A servo motor's magnets sit on a core 101 mm long, built from sheets like this one on a 36 mm shaft with a keyway 6.05 mm wide and 3 mm deep. The eight poles are arc magnets with an inner radius of 34 mm, each spanning 42° and 1.6 mm thick at its edges. They lie in two rows along the core, and the second row must be turned by 7.5° against the first. The core passes 42 N m to the shaft, turns at up to 6,000 rpm and is clamped endways by a nut. Production takes 404,000 sheets a year.

The magnets' field stands still in the rotor, so a 0.5 mm sheet of M400-50A is fine enough; 202 make the core. One stroke of a compound die cuts bore and outline together, which keeps them concentric.

The sheet is 68 mm across. Eight ribs, 1.5 mm wide and 1 mm high, stand between the magnets and place them; they stay below the magnets' edges. A tab 6 mm wide reaches 2.5 mm into the keyway. At 42 N m all the tabs share about 2,500 N, some 11 MPa.

The ribs are set 3.75° off the tab. Turned over, the same sheet puts them 3.75° to the other side, which gives the 7.5° between the rows with a single tool. The bore is 36.03 mm, so the sheets slip on.

The model, in build123d:

```python
"""Rotor lamination. The ribs stand half the rows' offset from the tab, so the second row is the same sheet turned over."""

from build123d import *

SLIP = 0.03  # added to the bore, over the shaft's diameter
POLES = 8
CORE = 68
CORE_SHEET = 0.5
CORE_RIB = (1, 1.5)
CORE_TAB = (2.5, 6)
ROW_OFFSET = 7.5  # half a cogging period
CORE_SEAT = 36

bore = CORE_SEAT + SLIP
with BuildPart() as lamination:
    with BuildSketch():
        Circle(CORE / 2)
        with PolarLocations(CORE / 2, POLES, ROW_OFFSET / 2):
            Rectangle(2 * CORE_RIB[0], CORE_RIB[1])
        Circle(bore / 2, mode=Mode.SUBTRACT)
        with Locations((bore / 2, 0)):
            Rectangle(2 * CORE_TAB[0], CORE_TAB[1])
    extrude(amount=CORE_SHEET)

result = lamination.part
```
